Brake, encoder and slack leads at the inner end of a rover's wheel drive need a closed cover against lunar dust. Its datum is the end plate's joint face, 139 mm across, from which a spigot of 108.96 mm stands 3 mm proud; six M5 screws on a 126 mm circle clamp cover and motor together. Inside, the encoder reaches 67.3 mm from that face, the leads need a radius of 52 mm, and about 20 mm more of length lets them coil. One connector closes the far end, on the axis: it needs a 26 mm hole and four M3 screws on a 27 mm square, has a 2.5 mm flange, and reaches 10 mm behind it. The drive is pushed through a 146 mm bore with this end first, so nothing here may be larger. Eight a year; the cover carries only its own weight and the pull of a cable.

With so little load, the cover can be a thin cup. I turn and bore it from 6061-T6 bar, which gives a closed wall with no seam for dust and needs no tooling for eight pieces.

The bore is 109 mm, so it centres on the spigot with 0.04 mm of play and leaves 2.5 mm round the leads. It is 89 mm deep, which puts 21.7 mm behind the encoder for their coil. The wall is 2.5 mm.

At the joint a flange of 139 mm, 8 thick, passes the 146 mm bore and takes the six screws. The wall's outside is 114 mm, which leaves 1.75 mm beside the 8.5 mm screw heads.

The floor is 6 mm thick for the connector's sake: an M3 × 8 screw passes its 2.5 mm flange and still has 5.5 mm of thread. The threads are tapped right through.

The part in build123d (millimetres):

```python
"""Drive cover.

z runs along the drive's axis, toward the wheel. The end plate's joint face lies at z = -111, and the cover reaches from there to its far end at z = -206.
"""

from collections import namedtuple
from build123d import *

DRIVE_R = 69.5
BRAKE_Z = -114
COVER_Z = -206
Shell = namedtuple("Shell", "flange pitch hole barrel lead ring")  # the square flange and its screws, the hole in the wall, the coupling thread, and the plug's ring
SHELLS = {"Box": Shell(28.6, 23, 19.5, 22.2, 2.54, 29.4),  # MIL-DTL-38999 series III, shell 13
          "Drive": Shell(33.3, 27, 26, 30.2, 2.54, 35.7), "Power": Shell(33.3, 27, 26, 30.2, 2.54, 35.7),  # shell 17
          "Battery": Shell(39.7, 31.75, 32.5, 34.9, 2.54, 41.7),  # shell 21
          "Coaxial": Shell(25.4, 18.25, 15.5, 15.9, 1.06, 20)}  # type N
SOCKET_T = 2.5
DOWN = (Align.CENTER, Align.CENTER, Align.MAX)
HERE = Location()
OVER = Rot(0, 180, 0)
BOTH = (1, -1)


def circle_of(radius, count, z, start=0, turn=HERE):
    return [Rot(0, 0, start + 360 * k / count) * Pos(radius, 0, z) * turn for k in range(count)]


Port = namedtuple("Port", "kind place")
DRIVE_PORT = Port("Drive", Pos(0, 0, COVER_Z) * OVER)
Screws = namedtuple("Screws", "size length places")
PITCH = {3: 0.5, 4: 0.7, 5: 0.8, 6: 1, 8: 1.25, 10: 1.5, 16: 2, 20: 2.5}
CLEARANCE = {3: 3.4, 4: 4.5, 5: 5.5, 6: 6.6, 8: 9, 10: 11}


def down(points, z):
    """Screws driven from above."""
    return [Pos(x, y, z) for x, y in points]


def grid(xs, ys):
    return [(x, y) for x in xs for y in ys]


def pm(*values):
    return [s * v for v in values for s in BOTH]


def socket_screws(*ports):
    """Four to a flange."""
    return Screws(3, 8, [place * seat for kind, place in ports for seat in down(grid(pm(SHELLS[kind].pitch / 2), pm(SHELLS[kind].pitch / 2)), SOCKET_T)])


CASE_SCREWS = Screws(5, 80, circle_of(63, 6, -119, 15, OVER))


def outline(*corners, radius=0):
    """A face through corners (x, y) or (x, y, own radius)."""
    with BuildSketch(mode=Mode.PRIVATE) as face:
        points = [c[:2] for c in corners]
        turning = sum(a[0] * b[1] - a[1] * b[0] for a, b in zip(points, points[1:] + points[:1]))
        Polygon(*(points if turning > 0 else points[::-1]), align=None)
        for c in corners:
            if r := c[2] if len(c) > 2 else radius:
                fillet(face.vertices().sort_by_distance((*c[:2], 0))[0], r)
    return face.sketch


def profile(*corners):
    """Half the section of a round piece, through corners (r, z) or (r, z, chamfer)."""
    points = []
    for before, corner, after in zip(corners[-1:] + corners[:-1], corners, corners[1:] + corners[:1]):
        here = Vector(corner[:2])
        points += [tuple(here + (Vector(c[:2]) - here).normalized() * corner[2])[:2] for c in (before, after)] if len(corner) > 2 else [corner]
    return Plane.XZ * outline(*points)


def seen_from(frame, screws):
    return [frame.inverse() * place for place in screws.places]


def drill(screws, frame=HERE):
    """Clearance holes, in the piece that stands in frame."""
    with Locations(*seen_from(frame, screws)):
        Cylinder(CLEARANCE[screws.size] / 2, screws.length + 2, align=DOWN, mode=Mode.SUBTRACT)


def tap(screws, frame=HERE, through=False):
    """Threads two pitches past the screws' tips, and the tap drill three more."""
    pitch = PITCH[screws.size]
    with Locations(*seen_from(frame, screws)):
        Cylinder(screws.size / 2, screws.length + (10 if through else 2 * pitch), align=DOWN, mode=Mode.SUBTRACT)
        if not through:
            Cylinder(round(screws.size - pitch, 1) / 2, screws.length + 5 * pitch, align=DOWN, mode=Mode.SUBTRACT)


seat, head, hole = BRAKE_Z + 3, CASE_SCREWS.places[0].position.Z, SHELLS[DRIVE_PORT.kind].hole / 2
with BuildPart() as cover:
    revolve(profile((54.5, seat, 0.5), (DRIVE_R, seat, 0.5), (DRIVE_R, head, 0.5), (57, head), (57, COVER_Z, 2), (hole, COVER_Z, 0.5), (hole, COVER_Z + 6), (54.5, COVER_Z + 6)), axis=Axis.Z)
    drill(CASE_SCREWS)
    tap(socket_screws(DRIVE_PORT), through=True)

result = cover.part
```
